Job: hinge one soft plastic track link to the next on a classroom robot, and stay in.

From the outer side face of the track, the pin meets in turn:
- 0 to 5.3 mm, first link, bore 1.8 mm
- 5.6 to 10 mm, second link, bore 2.25 mm
- 10.3 to 17.7 mm, first link, bore 1.8 mm
- 18 to 22.4 mm, second link, bore 2.25 mm
- 22.7 to 28 mm, first link, bore 1.8 mm

It must hold in the first link and let the second swing. The bores have small lead-ins. Nothing may stick out on the inner side, at 28 mm. The knuckles are 5 mm across.

A stalled motor pulls the track with 9 N. Pupils push pins in and knock them out to change a link. Floors are dry, hands are not always. 260,000 a year.

At 260,000 a year a headed pin should come from wire without waste, so it is cold headed in C10C steel in two blows, then tumbled and nickel-plated against damp hands.

The shank is 2 mm. That is 0.2 mm over the tight bores, so the soft link grips it, and 0.25 mm under the free ones, so the other link swings. Strength doesn't decide: 9 N shared by four shear planes of 3.1 mm² is under 1 MPa.

A knurl from 0.8 to 4.8 mm below the head bites into the first link's outer knuckle, which is 5.3 mm long. It stays clear of the free knuckle behind it, where it would act as a file.

The shank is 28 mm long and ends flush with the inner side. A 0.3 mm chamfer finds each bore in turn. The head is 4.4 mm across, inside the 5 mm knuckle, 1.4 mm high and rounded by 1 mm so that it slides off what it brushes.

The model, in CadQuery:

```python
"""Track pin, its head's underside on z = 0. The knurl, from z = -0.8 to -4.8, is not modelled."""

import cadquery as cq

EDGE = 0.3
PIN_D, PIN_L, PIN_HEAD_D, PIN_HEAD_H, PIN_HEAD_R = 2, 28, 4.4, 1.4, 1

head = cq.Workplane("XY").circle(PIN_HEAD_D / 2).extrude(PIN_HEAD_H).faces(">Z").edges().fillet(PIN_HEAD_R)
shank = cq.Workplane("XY").circle(PIN_D / 2).extrude(-PIN_L).faces("<Z").edges().chamfer(EDGE)

result = head.union(shank)
```
